This is the leg under the free end of a measuring machine's beam. It stands on a foot plate that floats over the table on an air pad, so it gets no sideways push from below.

The beam's underside is 870 mm above the table, and the foot plate's top 57 mm. Both are bolted on with four M10 screws at x = ±22.5 and y = ±25 from the leg's axis. The screws reach 20 mm into the leg from above and 22 mm from below. The beam is 90 mm deep in y. A sheet panel lies against the leg at x = 38 and is held by M4 screws on the centre line, 100, 450 and 780 mm above the table. On the other side a cover leaves 43 mm from the axis.

The load is up to 520 N downwards and changes as the carriage travels, so the leg should hardly shorten. It moves with the bridge, so keep it light. 200 a year.

Eight M10 threads in two ends, in the same pattern, suggest a profile that carries its screw holes along its whole length. An extrusion in 6063-T6 does that; each leg is sawn to 813 mm, tapped and drilled.

The section is 76 x 90 mm: as deep as the beam, and 38 mm from the axis to the panel. Walls are 5 mm. Each corner is filled round an 8.5 mm port, with 9 mm from the port's centre to the inner room, so the M10 thread has 4 mm of metal behind it. The ports are tapped 24 mm deep at both ends, a little beyond the screws.

About 3,200 mm² of metal remains, some 7 kg. Under 520 N the leg shortens by 520 x 813 / (69,000 x 3,200), about 2 µm, and stress is negligible. Three M4 threads through one wall take the panel.

The part in CadQuery (millimetres):

```python
"""Outer leg; origin on its axis, in its lower end, which stands 57.05 mm above the table."""

import cadquery as cq

PLATE_19 = 19.05
PITCH = {2: 0.4, 3: 0.5, 4: 0.7, 5: 0.8, 6: 1, 8: 1.25, 10: 1.5, 12: 1.75, 16: 2, 20: 2.5}
TABLE_Z = 850
BEAM_Z = 1820
OUTER_LEG_W = 76
OUTER_LEG_WALL = 5
FOOT_Z = 38
OUTER_SCREWS_Z = (100, 450, 780)
BEAM_H = 200
BEAM_D = 90
BEAM_UNDER = BEAM_Z - BEAM_H / 2 - TABLE_Z
BEAM_BOLTS = [(x, y) for x in (-22.5, 22.5) for y in (-25, 25)]


def outer_leg_profile(port, length):
    """A box with a screw port in each corner."""
    inner = (OUTER_LEG_W - 2 * OUTER_LEG_WALL, BEAM_D - 2 * OUTER_LEG_WALL)
    room = (
        cq.Workplane("XY")
        .rect(*inner)
        .extrude(length)
        .rarray(2 * (22.5 + 11), 2 * (25 + 11), 2, 2)
        .rect(40, 40)
        .cutThruAll()
        .edges("|Z")
        .fillet(4)
    )
    return (
        cq.Workplane("XY")
        .rect(OUTER_LEG_W, BEAM_D)
        .extrude(length)
        .edges("|Z")
        .fillet(3)
        .cut(room)
        .pushPoints(BEAM_BOLTS)
        .circle(port / 2)
        .cutThruAll()
    )


OUTER_LEG_Z = FOOT_Z + PLATE_19

length = BEAM_UNDER - OUTER_LEG_Z
leg = (
    outer_leg_profile(10 - PITCH[10], length)
    .faces(">Z")
    .workplane(origin=(0, 0, length))
    .pushPoints(BEAM_BOLTS)
    .hole(10, 24)
    .faces("<Z")
    .workplane(origin=(0, 0, 0))
    .pushPoints(BEAM_BOLTS)
    .hole(10, 24)
    .faces(">X")
    .workplane(origin=(OUTER_LEG_W / 2, 0, 0))
    .pushPoints([(0, z - OUTER_LEG_Z) for z in OUTER_SCREWS_Z])
    .hole(4, OUTER_LEG_WALL)
)

result = leg
```
